Eight of these stand in a circle and carry a rotary stock table above its bearing. They also pass the bearing's centring on to the table.

- Lower and upper seats are parallel faces 84 mm apart.
- Each face has a 20 mm locating hole in line with the other, on a 390 mm circle. The lower hole is 12 mm deep, the upper 6.5 mm.
- An M10 screw runs down the axis and clamps the stack with about 30 kN.
- Working load: 0.74 kN each from table and full stock, or up to 1.3 kN on one of them if only half the table is loaded.
- The table may run out by 0.2 mm at most.
- The lower seats are on a hub, which fits the bearing's centring bore with 0.2 mm of play.
- Coolant drips on the parts.
- Volume: 320 a year.

Length and alignment matter more than strength here. I turn the spacer from 6061-T6 bar, so that both spigots and both shoulders share one axis.

The body is 32 mm across and 84 mm between shoulders. Its spigots are 19.96 mm in the 20 mm holes, a play of 0.04 mm at each end. That lets the table sit 0.04 mm off the hub's centre, which is 0.08 mm of run-out. The hub's own play can add 0.2 mm, so the fits alone allow 0.28 mm and don't keep the table within its 0.2 mm. With the M10 screws just nipped, the table must be turned against a dial gauge and tapped true to within 0.2 mm before they are tightened. The spigots are 6 mm long, so they stop 0.5 mm short of the upper hole's floor and the shoulder always seats first. A 0.8 mm chamfer helps eight of them enter the table together.

The 11 mm bore clears the M10 screw. Each shoulder bears on the 490 mm² outside its locating hole, so the clamp load presses it at 61 MPa, and the working loads add little. Both ends are the same, so it can't be fitted upside down.

The part in CadQuery (millimetres):

```python
"""Table spacer. Its spigots carry the slewing ring's axis from the hub to the table."""

import cadquery as cq

CLEAR = {2.5: 2.9, 3: 3.4, 4: 4.5, 5: 5.5, 6: 6.6, 8: 9, 10: 11}
BAR_CHAMFER = 0.8
DECK_Z = 550
TABLE_T = 20
TABLE_Z = 738
PAD_T = 20
PAD_SINK = 3
RING_H = 45
RING_LIFT = 10
SPACER_D = 32
SPACER_SPIGOT = (20, 6)
HUB_T = 12
RING_Z = DECK_Z + PAD_T - PAD_SINK
HUB_Z = RING_Z + RING_LIFT + RING_H
SPACER_Z = HUB_Z + HUB_T


def turned(profile):
    """A body of revolution about z, from (radius, z) points."""
    return cq.Workplane("XZ").polyline(profile).close().revolve(360, (0, 0, 0), (0, 1, 0))


SPACER_L = TABLE_Z - TABLE_T - SPACER_Z


def spacer_profile():
    """From the bore at the lower end to the lower edge of the outside."""
    r, spigot, length = SPACER_D / 2, SPACER_SPIGOT[0] / 2 - 0.02, SPACER_SPIGOT[1]
    return [(CLEAR[10] / 2, -length), (spigot - BAR_CHAMFER, -length), (spigot, BAR_CHAMFER - length), (spigot, 0), (r, 0)]


low = spacer_profile()

result = turned(low + [(r, SPACER_L - z) for r, z in low[::-1]])
```
